Background: the rod carries the force of a compact air cylinder from its piston to the user's load. Lengths are from the rod's piston end.

- The piston has a 12 mm socket, 4.5 mm deep with a 1.3 mm lead-in cone. An M6 screw comes through its floor and reaches 10.6 mm into the rod. An O-ring 9.5 x 1.5 must seal this joint.
- The rod slides in a 12 mm bronze bush and a polyurethane lip seal with wiper.
- Rod out, the bush spans 8.55 to 16.55 mm. Rod in, the cylinder's outer face is at 51.75 mm, and the tip may stand up to 10 mm beyond it.
- Tip: M8 female for a stud 12 mm deep, and 10 mm spanner flats that never enter the wiper.
- Loads: 2.7 kN along the rod at the stops; 50 N sideways at the tip.
- Indoor air, -20 to 80 °C; 3,000 a year.

Seal and bush need a smooth, rust-free surface, so the rod is stainless 303 bar, turned, then ground to 11.97 mm and polished. It needs no plating.

The length is 57.75 mm, which puts the tip 6 mm outside the face with the rod in. The flats are 3.5 mm long and run out at 45 degrees within another 1 mm, so they stop 1.5 mm short of the face.

The O-ring's groove starts 1 mm from the inner end. It is 1.2 mm deep, which squeezes the cord by a fifth, and it ends at 2.85 mm, inside the straight part of the socket.

The weakest section is this groove over the M6 thread, 44 mm². A clamping force of 5.8 kN, from 7 N m on the screw, presses on it with 132 MPa, and the stops change that by at most 2,700 / 44 = 61 MPa. The side load bends the rod at the bush by 14 MPa. The M8 thread is 14 mm deep, 2 mm more than the stud.

The part in build123d (millimetres):

```python
"""Rod. The piston's end is z = 0."""

import math
from build123d import *

STROKE = 30.0
ROD_D = 12.0
BODY_L = 74.5
CAP_L = 14.0
BARREL_L = BODY_L - 2 * CAP_L
ROD_PROUD = 6.0  # tip beyond the front face with the rod in
DRILL_POINT = 118.0
LEAD_IN = 0.3  # chamfer at the mouth of a seat and at the end of what enters it
EDGE_BREAK = 0.2  # at the mouths of the blind threads
SPIGOT_L = 2.0
CAP_H = CAP_L + SPIGOT_L
STAND_OFF = 1.25  # of the bumper in each end cap, beyond the cap's spigot; the piston stops against it
PISTON_L = BARREL_L - STROKE - 2 * (SPIGOT_L + STAND_OFF)
SOCKET_DEPTH = 4.5
LOCK_D = 6.0
LOCK_TAP_D, LOCK_THREAD_L, LOCK_DRILL_L = 5.0, 13.0, 16.0
ROD_GROUND_D = ROD_D - 0.03
ROD_CHAMFER = 0.5
FLATS_AF, FLATS_L = 10.0, 3.5  # each flat runs out at 45 degrees
TIP_THREAD, TIP_TAP_D = 8.0, 6.8
TIP_THREAD_L, TIP_DRILL_L = 14.0, 17.0  # takes a stud 12 deep
ROD_LAND = 1.0  # from the inner end to the gland
GLAND_DEPTH, GLAND_W = 1.2, 1.85  # a fifth squeezed, four fifths full
PISTON_X = BODY_L - CAP_H - STAND_OFF - PISTON_L
ROD_X = PISTON_X + PISTON_L - SOCKET_DEPTH
TIP_X = BODY_L + ROD_PROUD + STROKE
ROD_L = TIP_X - ROD_X


def point_length(d):
    """Height of the cone that a twist drill leaves."""
    return d / 2 / math.tan(math.radians(DRILL_POINT / 2))


def turned(points):
    """A body of revolution about z, from its half section (radius, z)."""
    with BuildPart() as body:
        with BuildSketch(Plane.XZ):
            Polygon(*points, align=None)
        revolve(axis=Axis.Z)
    return body.part


def tapped(thread, thread_l, drill, drill_l, mouth=EDGE_BREAK):
    """The room of a blind tapped hole with its countersink, from z = 0 down."""
    return turned([(0, 0), (0, -drill_l - point_length(drill)), (drill / 2, -drill_l), (drill / 2, -thread_l),
                   (thread / 2, -thread_l), (thread / 2, -mouth), (thread / 2 + mouth, 0)])


r, gland_r, flat = ROD_GROUND_D / 2, ROD_D / 2 - GLAND_DEPTH, FLATS_AF / 2
screw_hole = tapped(LOCK_D, LOCK_THREAD_L, LOCK_TAP_D, LOCK_DRILL_L)
tip_hole = tapped(TIP_THREAD, TIP_THREAD_L, TIP_TAP_D, TIP_DRILL_L)
with BuildPart() as rod:
    with BuildSketch(Plane.XZ):
        Polygon((0, 0), (r - LEAD_IN, 0), (r, LEAD_IN), (r, ROD_LAND), (gland_r, ROD_LAND), (gland_r, ROD_LAND + GLAND_W),
                (r, ROD_LAND + GLAND_W), (r, ROD_L - ROD_CHAMFER), (r - ROD_CHAMFER, ROD_L), (0, ROD_L), align=None)
    revolve(axis=Axis.Z)
    with BuildSketch(Plane.YZ):
        Polygon((flat, ROD_L), (flat, ROD_L - FLATS_L), (ROD_D, ROD_L - FLATS_L - (ROD_D - flat)), (ROD_D, ROD_L), align=None)
        mirror(about=Plane.YZ)
    extrude(amount=ROD_D, both=True, mode=Mode.SUBTRACT)
    add(screw_hole, rotation=(180, 0, 0), mode=Mode.SUBTRACT)
    with Locations((0, 0, ROD_L)):
        add(tip_hole, mode=Mode.SUBTRACT)

result = rod.part
```
